Sixteen M4 screws of class 12.9 hold a robot's cast aluminium wrist body to the reducer that tilts it. They need their full 4 N m, about 5 kN each, to carry 178 N m by friction twice over. Their heads would crush the aluminium; this part goes between.

Datum: the tilt axis and the floor on which the screws bear.

- Floor: between diameters 60 and 84, at the bottom of an 84 mm bore.
- Screws: on a circle of 74, evenly spaced, the first at 11.25°. Heads 7 mm across, 4 mm high.
- A loose 4 mm dowel ends 2 mm below the floor, at 180° on the same circle. It must not come out.
- A motor's side lies 7 mm above the floor and must stay clear of the heads.
- 400 a year.

Under a bare head 5 kN press on 22.6 mm², or 221 MPa, too much for cast A356. A steel ring spreads it. S235 is hard enough and is simply cut by laser.

The thickness is a compromise. Of the 7 mm under the motor the heads take 4. A ring of 1.9 mm leaves 1.1 mm of air, and widens the pressed area under each head to about 75 mm², which brings the aluminium down to some 70 MPa.

The ring is 83 mm outside, so it drops into the 84 mm bore, and 62 mm inside. Sixteen 4.5 mm holes match the screws. At 180° the pattern has a gap between two holes, and there the plain ring shuts in the dowel.

With full torque the joint holds 16 × 5 kN × 0.15 × 37 mm = 444 N m, two and a half times the load.

The model, in CadQuery:

```python
"""Pressure ring."""

import math
import cadquery as cq

CLEAR = {3: 3.4, 4: 4.5, 5: 5.5, 6: 6.6, 8: 9, 10: 11, 12: 13.5}


def polar(r, angle):
    return r * math.cos(math.radians(angle)), r * math.sin(math.radians(angle))


def ring(pcd, count, start=0):
    return [polar(pcd / 2, start + 360 * k / count) for k in range(count)]


J5_OUTPUT_BOLTS = ring(74, 16, 11.25)
PRESSURE_RING = (83, 62, 1.9)  # outside, bore, thickness: the steel under the heads of the output screws

outside, bore, thickness = PRESSURE_RING
result = (
    cq.Workplane("XY")
    .circle(outside / 2)
    .circle(bore / 2)
    .pushPoints(J5_OUTPUT_BOLTS)
    .circle(CLEAR[4] / 2)
    .extrude(thickness)
)
```
